We need a removable cover for the front of a prosthetic forearm, 100 a year. Behind it are battery leads and a circuit board, so splashes must stay out.

Heights are from the middle of the wrist ring, depths forward from the forearm's axis. The opening runs from height 83 to 173 and reaches back to depth 5 at height 149. Your outside continues the forearm's rounded surface. Round the opening is a ledge 2.5 mm under that surface, with 1 mm foam tape on it.

The socket meets you at depth 19. Two M2.5 screws come through it from behind at x ±22, height 114, and end at depth 23. Two 5 x 2 mm magnets face you at x ±24, height 147.

You carry a control panel: rim 28 x 48 mm with corners of radius 7, body behind it 25 x 45 mm with corners of radius 5.5, centred at height 118 and leaning 4 degrees.

The ledge sets the wall. Foam tape 1 mm thick seals well at 0.7, and 2.5 less 0.7 leaves a 1.8 mm skin. That suits printed PETG, which also gives the forearm's double curve without a mould. It is printed upright on supports, then sanded and painted.

The edge stays 0.3 mm inside the opening, to allow for paint and print error. The panel's window is 25.2 x 45.2 mm, so the body passes and the rim covers the edge by 1.4 mm.

Screws from behind leave the front clean, but threads cut in PETG would wear with each service. Each screw therefore meets a steel nut, slid into a slot in an 8.6 mm boss behind a 1.6 mm shelf of plastic. Two more bosses hold magnets opposite the socket's. They keep the upper half closed, and hold the hatch in place while the screws go in.

CAD program (build123d, mm):

```python
"""Hatch."""

import functools
import math
from build123d import *

CUT = Mode.SUBTRACT
FOREARM = [(12.5, 27.4, 27.4, 27.4), (26, 28.4, 28.4, 28.4), (57, 30.8, 31, 31), (82, 32.8, 33, 33),
           (106, 34.8, 35, 35), (130, 36.5, 37, 37), (150, 37.3, 38, 39), (166, 37.3, 38.5, 41),
           (180, 39, 39.5, 42), (202, 41.5, 40.5, 42.5), (222, 39.5, 39, 41), (240, 33, 35, 37), (250, 27, 32, 33)]
HATCH_WALL = 1.8
SHELL_STEP = 0.9
BOND = 0.1
HATCH_EDGE = [(-48, 66), (-33, 83), (-24, 95), (-14, 114), (-6.5, 136), (-5, 149), (-10, 158), (-22, 165), (-38, 172.5),
              (-48, 177)]
HATCH_GAP = 0.3
HATCH_SILL = -19
HATCH_MAGNETS = [(x, HATCH_SILL, 147) for x in (-24, 24)]  # where each pair meets
HATCH_SCREWS = [(x, HATCH_SILL, 114) for x in (-22, 22)]
HEX_NUT, NUT_SHELF, NUT_BOSS, NUT_HOLE = (5, 2), 1.6, 8.6, 2.9  # ISO 4032 M2.5, captive in a slot behind a shelf of plastic
MAGNET_D, MAGNET_H, MAGNET_BOSS = 5, 2, 8
PANEL_AT, PANEL_LEAN = (0, -37.2, 118), 4
PANEL_W, PANEL_H, PANEL_R, PANEL_DEPTH, PANEL_LIP = 28, 48, 7, 11, 1.5


def sin(a):
    return math.sin(math.radians(a))


def cos(a):
    return math.cos(math.radians(a))


HATCH_NUTS = [Plane(spot, x_dir=(0, 0, 1), z_dir=(0, -1, 0)).location for spot in HATCH_SCREWS]
PANEL = Pos(PANEL_AT) * Rot(90 + PANEL_LEAN, 0, 0)


def at(place, x=0, y=0, z=0):
    return list((place * Pos(x, y, z)).position)


def way(place, x=0, y=0, z=0):
    return list((place * Pos(x, y, z)).position - place.position)


def outline(corners):
    """A face through corners (x, y) or (x, y, radius)."""
    points, ends = [Vector(c[0], c[1]) for c in corners], []
    for k, corner in enumerate(corners):
        p, r = points[k], corner[2] if len(corner) > 2 else 0
        a, b = (points[k - 1] - p).normalized(), (points[(k + 1) % len(points)] - p).normalized()
        half = a.get_angle(b) / 2
        back = r * cos(half) / sin(half)
        ends.append((p + a * back, p + (a + b).normalized() * (r / sin(half) - r), p + b * back) if r else (p, p, p))
    return closed(ends)


def closed(ends):
    """The face inside arcs (start, middle, end) and the lines between them."""
    edges = []
    for arc, after in zip(ends, ends[1:] + ends[:1]):
        if (arc[0] - arc[2]).length > 1e-6:
            edges.append(Edge.make_three_point_arc(*arc))
        if (arc[2] - after[0]).length > 1e-6:
            edges.append(Edge.make_line(arc[2], after[0]))
    return Face(Wire(edges))


def upright(face, z0, z1):
    return Solid.extrude(Pos(0, 0, z0) * face, (0, 0, z1 - z0))


def edgewise(face, x0, x1):
    """A view (y, z) extruded from x0 to x1."""
    return Solid.extrude(Plane.YZ.offset(x0) * face, (x1 - x0, 0, 0))


def oblong(x0, x1, y0, y1, r=0):
    return outline([(x0, y0, r), (x1, y0, r), (x1, y1, r), (x0, y1, r)])


def centred(w, h, r=0, x=0, y=0):
    return oblong(x - w / 2, x + w / 2, y - h / 2, y + h / 2, r)


def turned(profile):
    """Corners (diameter, z) revolved about z."""
    return Solid.revolve(Plane.XZ * outline([(c[0] / 2, *c[1:]) for c in profile]), 360, Axis.Z)


def hole(d, start, along, depth, point=0, sink=0):
    """Cuts a hole, with a drill's point or a 90 degree countersink if asked."""
    mouth = [(sink, 0), (d, (sink - d) / 2)] if sink else [(d, 0)]
    tip = d / 2 / math.tan(math.radians(point / 2)) if point else 0
    add(Plane(start, z_dir=along) * turned([(0, 0), *mouth, (d, depth), (0, depth + tip)]), mode=CUT)


def nut_slot(place):
    """Cuts a screw's hole along z, and the slot in which its nut slides in along x."""
    w, high = (HEX_NUT[0] + BOND) / 2, HEX_NUT[1] + 2 * BOND
    corner = w / cos(30)
    hole(NUT_HOLE, at(place), way(place, z=1), NUT_SHELF + high + 1)
    slot = outline([(-corner, 0), (-corner / 2, -w), (6, -w), (6, w), (-corner / 2, w)])
    add(place * upright(slot, NUT_SHELF, NUT_SHELF + high), mode=CUT)


def smooth(rows, z):
    """The sizes at z, on curves through the rows that never overshoot them."""
    k = min(max(sum(r[0] <= z for r in rows) - 1, 0), len(rows) - 2)
    rate = lambda j, i: (rows[j + 1][i] - rows[j][i]) / (rows[j + 1][0] - rows[j][0])

    def slope(j, i):
        p, q = rate(max(j - 1, 0), i), rate(min(j, len(rows) - 2), i)
        return 2 * p * q / (p + q) if p * q > 0 else 0

    h = rows[k + 1][0] - rows[k][0]
    t = min(max((z - rows[k][0]) / h, 0), 1)
    return [(1 - t) ** 2 * ((1 + 2 * t) * rows[k][i] + t * h * slope(k, i))
            + t * t * ((3 - 2 * t) * rows[k + 1][i] + (t - 1) * h * slope(k + 1, i)) for i in range(1, len(rows[0]))]


def steps(a, b, count):
    return [a + (b - a) * k / count for k in range(count + 1)]


def loop(points):
    return Wire([Edge.make_spline(points, periodic=True, parameters=list(range(len(points) + 1)))])


def lofted(rings):
    return Solid.make_loft([loop(r) for r in rings])


AROUND = steps(-180, 180, 48)[:-1]


def forearm_point(angle, z, inset=0, room=(0, 0, 0), dome=1):
    side, front, back = (size - inset - less for size, less in zip(smooth(FOREARM, z), room))
    return Vector(dome * side * sin(angle), (back - front) / 2 - dome * (back + front) / 2 * cos(angle), z)


@functools.cache
def forearm_body(inset, z0=12.5, z1=178):
    return lofted([[forearm_point(a, z, inset) for a in AROUND[::2]] for z in steps(z0, z1, 18)])


def hatch_zone(inset):
    """All that lies in front of the hatch's edge, drawn in by inset."""
    edge = Edge.make_spline([Vector(p) for p in HATCH_EDGE])
    points = [edge @ t + Vector(0, 0, inset).cross(edge % t) for t in steps(0, 1, 30)]
    return edgewise(Face(Wire([Edge.make_spline(points), Edge.make_line(points[-1], points[0])])), -50, 50)


with BuildPart() as hatch:
    add(forearm_body(0, 70, 176))
    add(forearm_body(HATCH_WALL), mode=CUT)
    add(hatch_zone(HATCH_GAP), mode=Mode.INTERSECT)
    for x, y, z in HATCH_MAGNETS:
        boss = Solid.make_cylinder(MAGNET_BOSS / 2 - 0.4, 20, Plane((x, y, z), z_dir=(0, -1, 0)))
        add(boss & forearm_body(SHELL_STEP))
        hole(MAGNET_D + BOND, (x, y, z), (0, -1, 0), MAGNET_H)
    for place in HATCH_NUTS:
        add(place * Solid.make_cylinder(NUT_BOSS / 2, 20) & forearm_body(SHELL_STEP))
        nut_slot(place)
    less = PANEL_LIP - BOND
    add(PANEL * upright(centred(PANEL_W - 2 * less, PANEL_H - 2 * less, PANEL_R - less), -PANEL_DEPTH, 1), mode=CUT)

result = hatch.part
```
